In a robot's wrist a driven tube runs in two ball bearings, and this sleeve holds them. Zero is the joint between the cast aluminium wrist body and the gearbox behind it; count forward, into the body. The body offers a recess 72 mm across and 4 mm deep, then a machined 62 mm bore as far as 65 mm, then a rough 67 mm passage. The gearbox's face has the same 72 x 4 mm recess. The bearings, 30 x 55 x 13, stand at 156 to 169 and at −3 to 10, each with a 1 mm shim 45 x 55 on its outer side. The front shim sets a bevel pinion whose back is at 173; the rear one rests on the gearbox. At peak the front bearing is pushed sideways with 4 kN. The bevel gears have 0.1 mm of backlash. Sealed, oiled room; 1,000 a year.

The front bearing stands far beyond the machined bore, so the sleeve works as a cantilever. From bearing to support is about 102 mm, with 61 mm outside and 55 inside. At 4 kN the stress is 54 MPa and the tip gives 0.03 mm. Aluminium would give three times that, nearly all of the gears' backlash, so it is C45.

A sliding fit would let the sleeve move too far. With 0.04 mm of play in the body, which holds it over 60 mm, it would tip and let the front bearing go 0.02 + 102 x 0.04 / 60 = 0.09 mm before it bends: 0.12 mm in all, more than the backlash. So its seat is 62.08 mm from 20 to 60 mm forward of the joint, and the body is warmed by 100 °C, which widens its bore by 0.14 mm, to go over it. In a wrist that runs 50 °C warm, the aluminium takes back 0.036 of those 0.08 mm; the 0.044 mm left keep the sleeve tight even in a bore 0.03 mm too wide. Behind 20 mm the seat is 61.96, so that the rear bearing isn't squeezed.

It is turned from tube and ground on its seats. One 55 mm bore runs from the rear to a 2 mm lip at the front, which carries the first shim; both bearings thus share one line and go in from behind. They do so, with the front shim chosen, before the sleeve goes into the body, whose grip narrows the bore between them by nearly 0.05 mm.

The rear flange, 71.96 mm across and 7.9 mm long, sits half in the body and half in the gearbox and centres one on the other. At 8 mm it would fill both recesses with nothing to spare, and a flange slightly too long would hold the joint open; so its rear face stops 0.1 mm short of the gearbox, and only the rear shim reaches it. Next come 61.96 mm and the tight 62.08 mm in the body's bore, then 61 mm, which stays 3 mm clear of the rough casting.

The part in build123d (millimetres):

```python
"""Quill. z runs backward: the joint between body and gearbox is at z = 240, the sleeve's front end at z = 68."""

import math
from typing import NamedTuple
from build123d import *

PLAY, GRIP = 0.04, 0.08  # on the diameter: a pilot, and a seat that the aluminium body goes over warm
LEAD = 0.5  # lead-in chamfers
KEYS = {5: (5, 3, 2.3), 6: (6, 3.5, 2.8), 8: (7, 4, 3.3)}  # DIN 6885 by width: height, depth in the shaft, in the hub


class Turned(NamedTuple):
    """A round piece along z from start: (diameter, z at which it ends) outside and inside; a bore of 0 is solid."""

    start: float
    outside: list
    inside: list = []
    nose: float = LEAD  # the chamfer at the start of its outside
    funnel: float = LEAD  # and that at the end of its bore
    square: tuple = ()  # z of the steps in its bore that back a seal, and have no chamfer

    @property
    def end(self):
        return self.outside[-1][1]

    @property
    def lines(self):
        """The (radius, z) lines of its outside and its bore."""
        return contour(self.outside, self.start, False, first=self.nose), contour(self.inside or [(0, self.end)], self.start, True, last=self.funnel, square=self.square)


def polar(r, angle):
    return r * math.cos(math.radians(angle)), r * math.sin(math.radians(angle))


def circle(r, count, first=0):
    return [polar(r, first + k * 360 / count) for k in range(count)]


HOUSING_Y = 288
NECK_Y = 240
WHEEL_Y = {"A4": 318, "A5": 338, "A6": 357}  # each wheel's front face


class Compact(NamedTuple):
    """A wrist reducer along z from the face that its case is screwed to."""

    flange: tuple  # diameter, thickness
    body: tuple  # diameter, to
    spigot: tuple  # diameter, length
    recess: tuple  # for the gear on its input: diameter, floor
    output: tuple  # diameter, face
    pilot: float  # the bore in its output
    shaft: tuple  # the input: diameter, bore, from, the back of its gear
    case_spots: list
    case_m: int
    out_spots: list
    out_m: int
    seal: float  # the O-ring in its case's face
    shim: float = 0  # between the gear on its input and the shoulder
    end_m: int = 0  # the thread in its input's end, where a screw draws the gear on; without one the gear goes on warm


A5_PINION_SPAN = (35, 67)
A4_REDUCER = Compact((196, 26), (164, 30), (160, 24), (70, -20), (156, HOUSING_Y - NECK_Y), 72, (50, 38, HOUSING_Y - WHEEL_Y["A4"] - 14, HOUSING_Y - WHEEL_Y["A4"]), circle(89, 12, 15), 8, circle(69, 16, 11.25), 8, 160)
QUILL_SEATS = (A5_PINION_SPAN[1] + 3, NECK_Y + 4)  # the A5 tube's shims and bearings lie between the quill's lip and the A4 reducer's output
QUILL_END = QUILL_SEATS[1] - 0.1  # short of the reducer, so that the flange can't hold the joint open
QUILL = Turned(QUILL_SEATS[0] - 2, [(61, NECK_Y - 60), (62 + GRIP, NECK_Y - 20), (62 - PLAY, NECK_Y - 4), (A4_REDUCER.pilot - PLAY, QUILL_END)], [(50, QUILL_SEATS[0]), (55, QUILL_END)])


def outline(points, radius=0, at=Plane.XY):
    """A polygon's face, with its corners rounded."""
    face = Face(Wire.make_polygon([at.from_local_coords(p) for p in points]))
    return face.fillet_2d(radius, face.vertices()) if radius else face


def spun(profile, at=Plane.XY, rounded=(), radius=0):
    """A profile of (radius, z) turned about the plane's z, with the corners of these numbers rounded."""
    face = Face(Wire.make_polygon([(r, 0, z) for r, z in profile]))
    if rounded:
        face = face.fillet_2d(radius, [v for v in face.vertices() if any(math.dist((v.X, v.Z), profile[k]) < 1e-6 for k in rounded)])
    return Solid.revolve(at * face, 360, Axis(at.origin, at.z_dir))


def contour(steps, start, inward, first=LEAD, last=LEAD, square=()):
    """The (radius, z) line of a turned piece's outside or bore, with a lead-in on each edge."""
    points, radii = [], [d / 2 for d, _ in steps]
    for k, (r, (_, end)) in enumerate(zip(radii, steps)):
        lead = lambda other: min(LEAD, max((other - r) if inward else (r - other), 0))
        a, b, s = bool(r) * (lead(radii[k - 1]) if k else first), bool(r) * (lead(radii[k + 1]) if k + 1 < len(radii) else last), 1 if inward else -1
        if start in square:
            a = 0
        if a + b >= end - start:  # a narrow lip keeps a land
            a, b = a / 2, b / 2
        points += [(r + s * a, start), (r, start + a), (r, end - b), (r + s * b, end)]
        start = end
    return [p for k, p in enumerate(points) if k == 0 or math.dist(p, points[k - 1]) > 1e-6]


def turn(piece):
    """Adds a turned piece to the part in hand."""
    outside, bore = piece.lines
    axis = [p for p in bore if p[0] == 0]
    bore = [p for p in bore if p[0] > 0 or p in (axis[0], axis[-1])]
    revolve(outline(outside + bore[::-1], at=Plane.XZ), Axis.Z)


def cut(*tools):
    add(list(tools), mode=Mode.SUBTRACT)


def hole(h):
    """One hole of a set as a profile; a through hole runs on past the far face."""
    r, far = h.d / 2, h.depth + 3 * h.through * (h.seat[1] >= 0)
    mouth = [(h.seat[0] / 2, 2), (h.seat[0] / 2, -h.seat[1]), (r, -h.seat[1])] if h.seat[0] else [(r + LEAD, 0), (r, -LEAD)] if h.kind == "ream" else [(r, 0)]
    floor = [(r, -h.depth), (h.core / 2, -h.depth), (h.core / 2, -h.drilled)] if h.kind == "tap" and not h.through else [(r, -far)]
    return [(0, mouth[0][1]), *mouth, *floor, (0, floor[-1][1])]


def holes(*sets):
    return [spun(hole(h), h.face.shift_origin(h.face.from_local_coords(spot))) for h in sets for spot in h.spots]


def drill(*sets):
    for h in sets:
        cut(*holes(h))


def key_seats(*keyways):
    """Cuts a shaft's keyways."""
    for k in keyways:
        with BuildSketch(Plane.YZ.offset(k.d / 2 - KEYS[k.width][1])) as slot:
            with Locations((0, k.at)):
                SlotOverall(k.length, k.width, rotation=90)
        extrude(slot.sketch, k.width, mode=Mode.SUBTRACT)


def turned(piece, *sets, keys=()):
    with BuildPart() as part:
        turn(piece)
        key_seats(*keys)
        drill(*sets)
    return part.part


result = turned(QUILL)
```
